The straight prosthetic knee rests on a small sprung plunger; when toe load sinks it, a pin in its tail opens a valve. Design the plunger. Distances run down its axis from the head's lip.

- A shoe with a 7.9 mm bore, 2 mm deep, presses on to the top end at 3 mm. It has a 3.6 mm hole through its middle.
- Guide bush: 8 mm bore, from 7.6 to 15.6 mm.
- Upward stop: a ring face, 10 mm inside diameter, at 15.6 mm, in a 14.5 mm bore.
- Spring: 8.4 mm inside, 14 mm outside, upper end at 17.6 mm.
- Setting nut: 6.9 mm hexagon hole, 5 mm long, moving between 48.6 and 58.1 mm. It must turn with the plunger, which sinks 2.5 mm through it.
- A bought M5 spring plunger, 18 mm long, screws into the tail and is locked by a nut there. Its 1.5 mm key must reach it from above.
- 700 N along the axis, about 180 N sideways at the top, at every step.
- 800 a year; sweat.

One piece has to slide, stop, turn a nut and carry a pin, with access from the top. It is turned from 7075 and hard anodised, so that the shaft wears well in its bush. The load is modest: 700 N over the roughly 42 mm² left round the key socket is 17 MPa. The 180 N sideways acts at most 7.6 mm above the bush; its 1370 N mm on a section modulus of 48.7 mm³ adds 28 MPa of bending. The 45 MPa in all stays well below the fatigue strength of 7075, about 160 MPa, even if hard anodising halves that.

The shaft is 7.97 mm for the 8 mm bush. A collar, 13 mm across and 2 mm thick, fills the space between stop and spring, and takes the spring's force on metal.

The tail is milled to a 6.8 mm hexagon for 13 mm, up to 45.1 mm. With the plunger sunk by 2.5 mm and the nut at its highest, the hexagon still reaches 1 mm past the nut. It ends at 58.1 mm, level with the nut's lowest place, where the lock nut sits.

A 3 mm hexagon socket in the top turns the plunger, and the nut with it. Below it a 3 mm hole, widened to 4.2 mm from 30.1 mm on, runs down to the M5 thread at 48.1 mm, so the long 1.5 mm key passes through to set the pin.

CAD program (FreeCAD, mm):

```python
"""Toe plunger. z runs up its axis from the head's lip, so distances down from the lip are negative here."""

import math
import FreeCAD as App
import Part
from FreeCAD import Vector

PIN_PLAY = 0.03
TOE_D, TOE_TOP, TOE_DATUM, TOE_COLLAR, TOE_HEX = 8, -3, -15.6, (13, 2), (6.8, 13)
TOE_SPRING = dict(wire=2.8, outer=14, active_coils=7, free_length=39.5, fitted_length=33.5)
TOE_THREAD, TOE_NUT_L, TOE_TURNS = (15, 0.5, 9.8), 5, (-4, 5)
LIFT_D = 5
LIFT_KEY_D = 3  # on the bent knee a long key reaches its socket through shoe and toe plunger


def hexagon(flats, z):
    r = flats / 2 / math.cos(math.pi / 6)
    corners = [Vector(r * math.cos(k * math.pi / 3), r * math.sin(k * math.pi / 3), z) for k in range(6)]
    return Part.Face(Part.makePolygon(corners + corners[:1]))


TOE_R, TOE_SPRING_Z = (TOE_D - PIN_PLAY) / 2, TOE_DATUM - TOE_COLLAR[1] - TOE_SPRING["fitted_length"]
TOE_END = TOE_SPRING_Z - TOE_NUT_L + TOE_TURNS[0] * TOE_THREAD[1]  # the lock nut there stops the toe nut
TOE_SOCKET, LIFT_HOLE = (3, TOE_TOP, 4), ((LIFT_D, 10), (4.2, 28))

# shaft with chamfered ends, and its collar
plunger = Part.makeCylinder(TOE_R, TOE_TOP - TOE_END, Vector(0, 0, TOE_END))
plunger = plunger.makeChamfer(0.3, [e for e in plunger.Edges if isinstance(e.Curve, Part.Circle)])
collar = Part.makeCylinder(TOE_COLLAR[0] / 2, TOE_COLLAR[1], Vector(0, 0, TOE_DATUM - TOE_COLLAR[1]))
plunger = plunger.fuse(collar).removeSplitter()

# hexagon on the lower end
around = Part.makeCylinder(TOE_D, TOE_HEX[1], Vector(0, 0, TOE_END))
around = around.cut(hexagon(TOE_HEX[0], TOE_END).extrude(Vector(0, 0, TOE_HEX[1])))
plunger = plunger.cut(around)

# broached hexagon socket in the top
flats, top, depth = TOE_SOCKET
plunger = plunger.cut(hexagon(flats, top - depth).extrude(Vector(0, 0, depth)))

# stepped hole from the lower end: (diameter, depth to which it runs), ...
for d, depth in (*LIFT_HOLE, (LIFT_KEY_D, TOE_TOP - TOE_END)):
    plunger = plunger.cut(Part.makeCylinder(d / 2, depth, Vector(0, 0, TOE_END)))

result = plunger
Part.show(result)
```
